- A worn machine has a sprung latch that sets its back length. This part is what the fingers pull to open it.
- The latch is a flat plate. Datum: the middle of its lower edge.
- A slit for stitching, 20 mm long and 2 mm high, lies across the plate with its centre 7 mm above that edge.
- The lower edge is straight for 15 mm either side of the middle, then rounds off.
- The latch turns about an axis 34.5 mm above the edge. Its springs hold it with about 0.1 N m.
- It lies between the machine and the wearer's back, so it must not press. Sweat and dust.
- Yearly need: 3,000.

With 0.1 N m at the pivot and a grip about 40 mm below it, the pull is only 2 to 3 N. Strength does not decide anything here; comfort against the back does. A rigid handle would press on the wearer, so I use a plain piece of woven polyester webbing, 1.2 mm thick, cut on a heated steel-rule die. The heat seals its edges; cut cold, they would fray into the seam.

It is 18 mm wide, which fits within the 20 mm slit and on the straight part of the plate's edge. It is 22 mm long: 9 mm lie on the latch and 13 mm hang free, enough for two fingertips. Each stitch goes through the slit and back round the plate's lower edge, so it ties the webbing to the 6 mm strip between them, and the needle never has to pierce the plate. A seam along the slit alone would catch only the webbing.

The upper edge ends only 2 mm above the slit's centre. That is a narrow seam margin, acceptable at this pull.

The model, in build123d:

```python
"""Latch tab. The origin is the middle of its upper edge, 9 mm above the brief's datum; y points up, and z out of the plate toward the wearer."""

import math
from build123d import *

ADD = Mode.ADD


def corners(points):
    """Corners (x, y) or (x, y, radius) with their two neighbours, anticlockwise."""
    spots = [(Vector(p[0], p[1]), p[2] if len(p) > 2 else 0) for p in points]
    if sum(a[0].cross(b[0]).Z for a, b in zip(spots, spots[1:] + spots[:1])) < 0:
        spots.reverse()
    return [(p, r, (spots[k - 1][0] - p).normalized(), (spots[(k + 1) % len(spots)][0] - p).normalized()) for k, (p, r) in enumerate(spots)]


def outline(points):
    """A polygon whose corners may be rounded."""
    runs = []
    for p, r, back, on in corners(points):
        half = math.acos(max(-1, min(1, back.dot(on)))) / 2
        runs.append([p + back * r / math.tan(half), p + (back + on).normalized() * (r / math.sin(half) - r), p + on * r / math.tan(half)] if r else [p])
    edges = []
    for run, after in zip(runs, runs[1:] + runs[:1]):
        if len(run) == 3:
            edges.append(Edge.make_three_point_arc(*run))
        if (after[0] - run[-1]).length > 1e-5:
            edges.append(Edge.make_line(run[-1], after[0]))
    return Face(Wire(edges))


def rect(x0, x1, y0, y1, r=0):
    return outline([(x0, y0, r), (x1, y0, r), (x1, y1, r), (x0, y1, r)])


def along(plane, faces, start, end, draft=0, mode=ADD):
    """Extrudes sketches from one level of a plane to another; with draft they narrow on the way."""
    faces = [f if (f.normal_at().Z > 0) == (end > start) else -f for f in (faces if isinstance(faces, list) else [faces])]
    add([plane.offset(start) * extrude(f, amount=abs(end - start), taper=draft, mode=Mode.PRIVATE).solid() for f in faces], mode=mode)


def along_z(faces, z0, z1, draft=0, mode=ADD):
    along(Plane.XY, faces, z0, z1, draft, mode)


WEB_T = 1.2
face = rect(-9, 9, -22, 0)
thickness = WEB_T

with BuildPart() as piece:
    along_z(face, 0, thickness)

result = piece.part
```
